The rear of a robot's joint drive needs a closure that also holds the rotor's rear bearing and the controller board, and carries the board's heat to the outside. Measure forward from the rear edge of the housing, which is 65 mm outside and 60 mm inside and has countersunk M2.5 holes round it at 3.7 mm, at 30, 150 and 270°. Windings end at 6.6 mm. The bearing, 15 x 21 x 4 mm, lies from 10.8 to 14.8 mm. A magnet ring on the shaft, 25.2 mm across, turns up to 5.2 mm, and its 20.8 mm hub up to 8.7 mm. The board is 42 mm across with its front at 1.1 mm, three M2 screws on a 17.6 mm radius at 33, 147 and 295°, and three live motor pins on a 19 mm radius at 64, 90 and 116°. Angles run anticlockwise, seen from the front. Behind it, plugs need 6.3 mm of height, a 24 mm way out at 0°, its middle 1.1 mm toward 270°, and a 9 mm one at 180°. Covers are screwed on behind, with four M3 screws on a 27.5 mm radius at 45, 135, 225 and 315° or two M2 on a 27 mm radius at 90 and 270°. 42,000 a year.

Wells, notches and a hub on one body would be slow to cut from solid, and 42,000 a year pays for a die. I cast it in A380 and turn the fits.

A web 4.7 mm thick separates motor and board. Its rear face is a ledge on which the board lies over a 0.3 mm insulating pad, so heat goes straight into metal that reaches the outside. A channel 2 mm deep clears the soldered pins, and 3 mm holes keep the motor's pins off the metal. The channel is 16 mm wide, for a wall of 0.5 mm beside the board's M2 threads at 33° and 147°. At 17.5 mm it would break 0.2 mm into them and leave only 2.7 mm of each whole.

From the web a 25 mm hub reaches forward inside the windings to the bearing. The seat is 4.3 mm deep for a 4 mm bearing and takes up the scatter of lengths. Behind it a stepped well clears the magnet ring.

A 60 mm spigot enters the housing, and a 65 mm collar stops on its edge and sets the depth; three radial screws and adhesive hold it. Notches 7.2 mm deep let the plugs out, and the rim has four M3 and two M2 threads for covers.

CAD program (build123d, mm):

```python
"""Large end shield.

z = 0 is the drive's output face, and z points forward. The housing's rear edge, from which the brief measures, is at z = -59.6. Angles run from +x toward +y.
"""

import math
from typing import NamedTuple
from build123d import *

CUT = Mode.SUBTRACT


def sin(degrees):
    return math.sin(math.radians(degrees))


def cos(degrees):
    return math.cos(math.radians(degrees))


def tan(degrees):
    return math.tan(math.radians(degrees))


def polar(radius, angle):
    return radius * cos(angle), radius * sin(angle)


PITCH = {2: 0.4, 2.5: 0.45, 3: 0.5, 4: 0.7, 5: 0.8, 6: 1, 8: 1.25}
DRILL_POINT = 140
LEAD_IN = 0.3


class Drilled(NamedTuple):
    place: Location  # the mouth; z points out of the metal
    d: float
    depth: float
    tap: float = 0  # length of the thread
    sink: float = 0  # diameter of the countersink
    ream: float = 0  # length reamed
    recess: tuple = None  # counterbore: diameter, depth


def facing(point, way, across=None):
    """A place whose z points that way."""
    return Plane(Vector(point), x_dir=across, z_dir=Vector(way)).location


def flipped(place):
    return place * Rot(180, 0, 0)


def ring_of(radius, angles, z=0):
    return [Pos(*polar(radius, a), z) for a in angles]


def tapped(place, size, grip):
    """A blind thread for a screw that goes in so far."""
    return Drilled(place, size, grip + 3.2 * PITCH[size], tap=grip + 1.6 * PITCH[size])


def tapped_through(place, size, thickness):
    return Drilled(place, size, thickness + 3.6 * PITCH[size], tap=thickness + 2 * PITCH[size])


def turned(profile):
    """A solid of revolution about z through (radius, z) points."""
    points = [p for p, q in zip(profile, [*profile[1:], profile[0]]) if math.dist(p, q) > 1e-6]
    return Solid.revolve(Face(Wire.make_polygon([(r, 0, z) for r, z in points])), 360, Axis.Z)


def hole_shape(hole, above=1):
    r = hole.d / 2
    core = r - PITCH[hole.d] / 2 if hole.tap else r - 0.1 * bool(hole.ream)
    sized = hole.tap or hole.ream
    mouth = [(r, above)]
    if hole.sink:
        mouth = [(hole.sink / 2 + above, above), (r, r - hole.sink / 2)]
    if hole.recess:
        mouth = [(hole.recess[0] / 2, above), (hole.recess[0] / 2, -hole.recess[1]), (r, -hole.recess[1])]
    step = [(r, -sized), (core, -sized)] if sized else []
    return hole.place * turned([(0, above), *mouth, *step, (core, -hole.depth), (0, -hole.depth - core / tan(DRILL_POINT / 2))])


def drill(holes):
    """Takes the holes out of the part that is being built."""
    add([hole_shape(hole) for hole in holes], mode=CUT)


def section(profile):
    """A half section, to revolve about z."""
    with BuildSketch(Plane.XZ) as sketch:
        with BuildLine():
            Polyline(*profile, close=True)
        make_face()
    return sketch.sketch


RING_WEB = 1.05
GEAR_GAP = 0.15
CAGE_T = 1
OUTPUT_SHARE = 0.545
LIP = 1.5  # in front of the output bearing
BEARING_W = 8
BEARING_NIP = 0.15  # its seat is so much shorter, and the ring gear clamps the outer ring even at its least width, 0.12 under
PLATE_T = 2.5
PLATE_DISH = 1.3
PLATE_LIP = 0.6
ROTOR_BEARING = (15, 21, 4)  # 6702
ROTOR_HUB, ROTOR_LIP = 25, 19
SHAFT_COLLAR = 0.8
BEARING_SLIP = 0.02
ROTOR_MAGNET = (20.8, 25.2, 1.5)
CUP_T, CUP_DEPTH = 0.8, 5  # the steel cup that carries the one ring and screens it from the other
SENSOR_T, SENSOR_GAP = 0.9, 0.9  # nothing under the board is taller than the sensors
BOARD_T = 1.2
BOARD_ROOM = 6.3
HEAT_PAD_T = 0.3
BOARD_SCREW_R, BOARD_SCREWS = 17.6, (33, 147, 295)  # the first two flank the bridge
PHASE_R = 19
PHASES = (64, 90, 116)
SHIELD_COLLAR, SHIELD_LEDGE, PIN_CHANNEL = 6.4, 26.4, (16, 2)  # the channel leaves a wall of 0.5 beside the board's threads
COVER_T, COVER_SCREWS = 1.5, (90, 270)
INLET, OUTLET_W, NOTCH_DEPTH = (-13.2, 11), 9, 7.2  # the notches: y from and to of the plugs' toward +x, and a lead's toward -x
RADIAL_FROM_END, WINDING_GAP = 10.1, 0.5
REAR_SCREWS = (45, 135, 225, 315)


class Drive(NamedTuple):
    name: str
    d: float
    face: float  # the housing's mounting face
    spigot: float
    flange: float
    seal: float
    bearing: tuple
    gear_w: float
    module: float
    stator: tuple  # outside, bore, stack, length over the windings
    rotor_bore: float
    mount: tuple  # each screw circle: size, radius, length
    output: tuple
    hub: tuple
    gear: tuple
    pins: tuple  # diameter, radius
    rear_r: float  # radius of the screws in the tail
    radial: tuple  # angles of the screws round the end shield
    motor: tuple  # N m rated, N m peak, rpm
    ring: float  # thickness of the frame's ring that the housing is screwed to
    disc: float  # and of the frame's disc that is screwed to the output
    flush: bool = True  # that disc's screws are countersunk
    pad: float = 0  # it is so much thicker, except under its two screws toward -x

    @property
    def bearing_front(self):
        return self.face - LIP

    @property
    def gear_front(self):
        return self.bearing_front - BEARING_W

    @property
    def gear_back(self):
        return self.gear_front - self.gear_w

    @property
    def shoulder(self):
        """The housing's, behind the output bearing's seat."""
        return self.gear_front + BEARING_NIP

    @property
    def teeth_front(self):
        return self.gear_front - RING_WEB - GEAR_GAP - CAGE_T

    @property
    def teeth_back(self):
        return self.gear_back - PLATE_DISH + 0.1

    @property
    def well(self):
        """The floor of the bearing plate's dish."""
        return self.teeth_back - CAGE_T - GEAR_GAP

    @property
    def shaft_tip(self):
        return self.well - 0.3

    @property
    def drum(self):
        """From the collar that the rotor stops on, to the other end of its seat."""
        return self.rotor_bearings[0] - 0.5 - SHAFT_COLLAR, self.rotor_bearings[1] + ROTOR_BEARING[2] + 0.6

    @property
    def motor_front(self):
        return self.gear_back - PLATE_T - 0.5

    @property
    def motor_back(self):
        return self.motor_front - self.stator[3]

    @property
    def stack_front(self):
        return self.motor_front - (self.stator[3] - self.stator[2]) / 2

    @property
    def magnets(self):
        return self.ledge + SENSOR_T + SENSOR_GAP

    @property
    def ledge(self):
        return self.motor_back - 5.5

    @property
    def end(self):
        return self.ledge - BOARD_T - BOARD_ROOM

    @property
    def edge(self):
        """The housing's rear edge, which the end shield's collar stops on."""
        return self.end + SHIELD_COLLAR

    @property
    def gear_d(self):
        return self.stator[0] - 2

    @property
    def step(self):
        """Where the planets' two steps meet."""
        return self.teeth_front - OUTPUT_SHARE * (self.teeth_front - self.teeth_back)

    @property
    def rotor_bearings(self):
        """The back faces of the two rotor bearings."""
        return self.well - PLATE_LIP - ROTOR_BEARING[2], self.motor_back + 4.2


LARGE = Drive("Large", 65, -7.5, 45, 35, 42, (30, 46), 11, 0.75, (60, 43, 15, 22), 33, (4, 27.5, 10), (4, 12, 12), (3, 8, 12), (3, 26, 20), (4, 11),
              27.5, (30, 150, 270), (0.75, 2.25, 5500), 4.5, 5)


def radial_places(g, radius):
    return [facing((*polar(radius, a), g.end + RADIAL_FROM_END), (*polar(1, a), 0)) for a in g.radial]


def rotor_seat(mouth, way, lip_end):
    """The seat of a rotor bearing, from its mouth to the end of its lip. The rear one is deeper, and takes up the scatter of the lengths."""
    r, floor = (ROTOR_BEARING[1] + BEARING_SLIP) / 2, mouth + way * (ROTOR_BEARING[2] + 0.3 * (way < 0))
    return [(r + LEAD_IN, mouth), (r, mouth + way * LEAD_IN), (r, floor), (ROTOR_LIP / 2, floor), (ROTOR_LIP / 2, lip_end)]


def shield_outside(g):
    """From the hub's end to the rear edge."""
    r, spigot, hub, mouth, floor = g.d / 2, g.stator[0] / 2, ROTOR_HUB / 2, g.rotor_bearings[1] + ROTOR_BEARING[2], g.motor_back - WINDING_GAP
    return [(hub - LEAD_IN, mouth), (hub, mouth - LEAD_IN), (hub, floor + 3), (hub + 3, floor), (spigot - LEAD_IN, floor), (spigot, floor - LEAD_IN), (spigot, g.edge),
            (r - LEAD_IN, g.edge), (r, g.edge - LEAD_IN), (r, g.end + LEAD_IN), (r - LEAD_IN, g.end)]


def shield_well(g):
    """The room of the board and the encoder rings, as cast: from the rear edge to the lip."""
    rim, ledge, step, cup = g.rear_r - 2.6, g.ledge + HEAT_PAD_T, g.magnets + ROTOR_MAGNET[2] + CUP_T + 0.6, ROTOR_MAGNET[0] / 2 + 0.7
    return [(rim + 0.1, g.end), (rim - 0.2, ledge), (SHIELD_LEDGE / 2 + 0.1, ledge), (SHIELD_LEDGE / 2 - 0.1, step), (cup, step), (cup - 0.2, g.magnets + CUP_DEPTH + CUP_T + 0.6)]


def shield_notches(g):
    """The ways of the plugs and the lead through the rim, and the channel for the soldered pins under the board; all have draft."""
    def bar(y0, y1, floor, x0, x1):
        lean = (floor - g.end + 1) * tan(2)
        outline = Wire.make_polygon([(x0, y, z) for y, z in ((y0, floor), (y1, floor), (y1 + lean, g.end - 1), (y0 - lean, g.end - 1))])
        return Solid.extrude(Face(outline), (x1 - x0, 0, 0))

    (rim, ledge), (wide, deep) = shield_well(g)[1], PIN_CHANNEL
    channel = bar(-wide / 2, wide / 2, ledge + deep, -g.d, g.d) & turned([(0, ledge - 1), (rim - 0.1, ledge - 1), (rim - 0.3, ledge + deep + 1), (0, ledge + deep + 1)])
    return [bar(*INLET, g.end + NOTCH_DEPTH, 1, g.d), bar(-OUTLET_W / 2, OUTLET_W / 2, g.end + NOTCH_DEPTH, -g.d, -1), channel]


def shield_holes(g):
    face = g.ledge + HEAT_PAD_T
    ledge = shield_outside(g)[3][1] - face
    return [*(tapped_through(flipped(p), 2, ledge) for p in ring_of(BOARD_SCREW_R, BOARD_SCREWS, face)),
            *(Drilled(flipped(p), 3, ledge + 0.5) for p in ring_of(PHASE_R, PHASES, face)),
            *(tapped(flipped(p), 3, 6) for p in ring_of(g.rear_r, REAR_SCREWS, g.end)),
            *(tapped(flipped(p), 2, 5 - COVER_T) for p in ring_of(g.rear_r - 0.5, COVER_SCREWS, g.end)),
            *(tapped(p, 2.5, 4.2) for p in radial_places(g, g.stator[0] / 2))]


g = LARGE

seat = rotor_seat(g.rotor_bearings[1] + ROTOR_BEARING[2], -1, shield_well(g)[-1][1])
with BuildPart() as shield:
    revolve(section(shield_outside(g) + shield_well(g) + seat[::-1]), Axis.Z)
    add(shield_notches(g), mode=CUT)
    drill(shield_holes(g))

result = shield.part
```
